Chassis of a benchtop centrifuge: everything stands on it, and a plastic shell covers it. From the rotor axis (x right, y back, z from the bench; floor underside z 16), in mm:
- shell inside: 406 across, y −219.5 to 212.5; M4 at 20° and 160°, z 32
- feet: M4, (±115, ±115)
- drive mounts: M5, radius 51, 90°/210°/330°; stops: M5, radius 50, 30°/150°
- bowl: M5, radius 73, 45° + 90° steps; ducts 20 across, radius 94, 130°/150°/170°; seal 395 across, z 156–162
- hinge: M5, (±68, 199), z 162
- lock: M4, (±36, −209.5), pulls up 130 N; release plug 8, (19, −207)
- mains inlet: 47.5 × 27.5, rear, z 40
- protective earth: M4 studs, (−62, 150) for the inlet, (−88, 146) for the supply, (0, 100) for motor and bowl
- M3: supply (−165, −100), (−117, 100); resistor (139.3, −64.8), (160.7, −25.2); board (±60.5, −186.5/−123.5); imbalance switch (82.2, 32.1), (71.9, 9.9), adjustable ±2.4 in x

Motor and board draw air from below. 2,000 a year, no press tools.

Hinge and lock need steel under them, so that the shell only has to cover. One sheet of 2 mm galvanised DX51D, cut by laser and bent, gives that without a press tool.

At the sides and the front, the floor follows the shell 0.7 mm inside it. At the back, a 160 mm wide upright rises to z 162 and turns forward under the hinge. This flange reaches y 190, where its middle would run into the bowl's seal, so the middle 112 mm is cut away. Two bent tabs take the shell's side screws.

A 2 mm sheet gives an M4 screw less than three turns of thread. The threaded places are therefore holes for clinch parts: 4.2 mm for M3, 5.4 for M4 and 6.4 for M5. Only the M4 earth studs take 4 mm.

The imbalance switch sits in two slots of 8 × 3.2 mm, which give the ±2.4 mm. Air enters by 4 mm wide slots under the control board and to the right of the motor. Pairs of short slots leave 5 mm bridges for cable ties.

The part in build123d (millimetres):

```python
"""Base."""

from math import cos, radians, sin, tan
from build123d import *

SIDES = (-1, 1)
DOWN = (0, 0, -1)
FRONT = (0, -1, 0)
ON_FLOOR = (Align.CENTER, Align.CENTER, Align.MIN)
CLEAR = {2.5: 2.9, 3: 3.4, 4: 4.5, 5: 5.5}
CLINCH = {3: (4.2, 6.3, 1.5), 4: (5.4, 7.9, 2), 5: (6.4, 8.7, 2)}  # self-clinching nuts: hole, body, height


def polar(r, angle):
    return r * cos(radians(angle)), r * sin(radians(angle))


def pair(x, y):
    return [(-x, y), (x, y)]


def corners(x, y, at=(0, 0)):
    return [(at[0] + i * x, at[1] + j * y) for i in SIDES for j in SIDES]


DRUM_R = 206
WALL = 3
DECK_Z = 165
POD_Y = -222.5
POD_HALF = 58.5
POD_ROOT = (83, -178)
POD_R = 30
REAR_Y, REAR_HALF = 215.5, 88
TAB_ANGLES, TAB_Z = (20, 160), 32
HINGE_SCREWS = pair(68, 199)
BRACKET_FEET = pair(36, -209.5)
CORD_AT = (19, -207)
SWITCH, SWITCH_HOLES, SWITCH_SPACER = (27.8, 15.9, 10.3), [(-11.1, -5.15), (11.1, 5.15)], 3
LEVER_AT = (-12, 7.6)
LEVER_L = 32
LEVER_REST = 8
BASE_Z, SHEET_T, BASE_R, UPRIGHT_Y, UPRIGHT_HALF = 16, 2, 202.3, 210.5, 80
FLOOR_Z = BASE_Z + SHEET_T
FEET = corners(115, 115)
MAINS, MAINS_Z = (47.5, 27.5), 40
SUPPLY_X = -141
SUPPLY_SCREWS = [(SUPPLY_X - 24, -100), (SUPPLY_X + 24, 100)]
CONTROL_AT = (0, -155)
CONTROL_HOLES = corners(60.5, 31.5)
TRIP_SLOT = (8, 3.2)  # the imbalance switch is slid in two slots until it trips at 1.4 of sway, and clamped there
RESISTOR_AT, RESISTOR_HOLES = (150, -45), [(-10.7, -19.8), (10.7, 19.8)]
EARTH_STUDS = [(-62, 150), (-88, 146), (0, 100)]
TIES = {"mains": (-70, 122, 0), "supply": (-100, -138, 0), "motor": (-14, -82, 90), "Hall": (17, -82, 90), "trip": (70, -72, 90), "brake": (98, -102, 90)}
MOUNTS = [polar(51, a) for a in (90, 210, 330)]
STOPS = [polar(50, a) for a in (30, 150)]
FINGER_X = 64
SPACERS = [polar(73, a) for a in range(45, 360, 90)]
DUCTS = [polar(94, a) for a in (130, 150, 170)]
DUCT_D = 20


def strip(points, t, *radii):
    """The section of a wall of thickness t along a centre line whose corners have these radii."""
    points = [Vector(p) for p in points]
    ways = [(b - a).normalized() for a, b in zip(points, points[1:])]
    across = [Vector(-w.Y, w.X) * (t / 2) for w in ways]
    with BuildSketch() as s:
        with BuildLine():
            for side in SIDES:
                here = points[0] + across[0] * side
                for k, r in enumerate(radii):
                    reach = r * tan(radians(ways[k].get_angle(ways[k + 1])) / 2)
                    start = points[k + 1] - ways[k] * reach + across[k] * side
                    Line(here, start)
                    here = points[k + 1] + ways[k + 1] * reach + across[k + 1] * side
                    TangentArc(start, here, tangent=ways[k])
                Line(here, points[-1] + across[-1] * side)
            for k in (0, -1):
                Line(points[k] - across[k], points[k] + across[k])
        make_face()
    return s.sketch


def bent(points, t):
    """The section of a sheet that is bent at an inner radius of t."""
    return strip(points, t, *[1.5 * t] * (len(points) - 2))


def holes(places, d, plane=Plane.XY, depth=400):
    """Holes from a plane, along its normal."""
    with Locations(plane), Locations(*places):
        Cylinder(d / 2, depth, align=ON_FLOOR, mode=Mode.SUBTRACT)


def level(z):
    return Plane.XY.offset(z)


def facing(y):
    """An upright plane whose normal points to the front; places on it are (x, z)."""
    return Plane.XZ.offset(-y)


def housing_plans(inset):
    """Drum, front pod and rear pod."""
    with BuildSketch() as pod:
        Polygon((-POD_ROOT[0], POD_ROOT[1]), (-POD_HALF, POD_Y), (POD_HALF, POD_Y), POD_ROOT, (40, -150), (-40, -150))
        offset(amount=-inset, kind=Kind.INTERSECTION)
        fillet(pod.vertices().group_by(Axis.Y)[0], POD_R - inset)
        fillet(pod.vertices().filter_by(lambda v: v.Y > POD_ROOT[1] - 5), 10)
    with BuildSketch() as drum:
        Circle(DRUM_R - inset)
    with BuildSketch() as rear:
        with Locations((0, REAR_Y - 25)):
            RectangleRounded(2 * (REAR_HALF - inset), 50 - 2 * inset, 8 - inset)
    return drum.sketch, pod.sketch, rear.sketch


TRIP_X = FINGER_X + LEVER_AT[1] + LEVER_L * sin(radians(LEVER_REST)) + 1
TRIP_SWITCH = Location(Plane((TRIP_X, LEVER_AT[0] + LEVER_L + 1, FLOOR_Z + SWITCH_SPACER + SWITCH[2]), FRONT, DOWN))
TRIP_SCREWS = [tuple((TRIP_SWITCH * Pos(*at)).position)[:2] for at in SWITCH_HOLES]
UNIT_SCREWS = SUPPLY_SCREWS + [(RESISTOR_AT[0] + x, RESISTOR_AT[1] + y) for x, y in RESISTOR_HOLES]
CONTROL_POSTS = [(CONTROL_AT[0] + x, CONTROL_AT[1] + y) for x, y in CONTROL_HOLES]

mid, y, top = BASE_Z + SHEET_T / 2, UPRIGHT_Y - SHEET_T / 2, DECK_Z - WALL - SHEET_T / 2
tab_r = BASE_R - SHEET_T / 2
with BuildPart() as upright:
    with BuildSketch(Plane.YZ):
        add(bent([(180, mid), (y, mid), (y, top), (190, top)], SHEET_T))
    extrude(amount=UPRIGHT_HALF, both=True)
    with BuildSketch(facing(UPRIGHT_Y)), Locations((0, DECK_Z)):
        RectangleRounded(112, 24, 3)
    extrude(amount=30, mode=Mode.SUBTRACT)
with BuildPart() as tab:
    with BuildSketch(Plane.XZ):
        add(bent([(tab_r - 12, mid), (tab_r, mid), (tab_r, TAB_Z + 8)], SHEET_T))
    extrude(amount=10, both=True)
    holes([(0, TAB_Z)], CLINCH[4][0], Plane.YZ)
with BuildPart() as p:
    with BuildSketch(level(BASE_Z)):
        Circle(BASE_R)
        add(housing_plans(DRUM_R - BASE_R)[1])
        with Locations(*[Rot(0, 0, a) * Pos(BASE_R, 0) for a in TAB_ANGLES]):
            RectangleRounded(16, 26, 1, mode=Mode.SUBTRACT)
        for x, y, angle in TIES.values():  # a bridge between two slots
            with Locations(Pos(x, y) * Rot(0, 0, angle)), Locations((0, -4), (0, 4)):
                SlotOverall(7, 3, mode=Mode.SUBTRACT)
        with Locations(*TRIP_SCREWS):
            SlotOverall(*TRIP_SLOT, mode=Mode.SUBTRACT)
        with Locations(CORD_AT):  # a keyhole: it drains what drips through the lock, and lets the release plug, 11 across its flange, through when the shell comes off
            Circle(4, mode=Mode.SUBTRACT)
            with Locations((-14, 0)):
                Circle(5.75, mode=Mode.SUBTRACT)
                Rectangle(14, 3, align=(Align.MIN, Align.CENTER), mode=Mode.SUBTRACT)
        with Locations(*[Rot(0, 0, a) * Pos(155, 0) for a in range(0, 36, 4)]):  # air inlets, away from the mains terminals
            SlotOverall(40, 4, mode=Mode.SUBTRACT)
        with Locations((0, CONTROL_AT[1] + 22)), GridLocations(8, 0, 10, 1):
            SlotOverall(40, 4, rotation=90, mode=Mode.SUBTRACT)
    extrude(amount=SHEET_T)
    add(upright.part)
    with Locations(*[Rot(0, 0, a) for a in TAB_ANGLES]):
        add(tab.part)
    with BuildSketch(facing(UPRIGHT_Y)), Locations((0, MAINS_Z)):
        RectangleRounded(*MAINS, 1)
    extrude(amount=SHEET_T, mode=Mode.SUBTRACT)
    for places, d in ((UNIT_SCREWS + CONTROL_POSTS, CLINCH[3][0]), (FEET, CLINCH[4][0]), (HINGE_SCREWS, CLINCH[5][0]), (EARTH_STUDS, 4),
                      (BRACKET_FEET, CLEAR[4]), (MOUNTS + SPACERS + STOPS, CLEAR[5]), (DUCTS, DUCT_D)):
        holes(places, d)

result = p.part
```
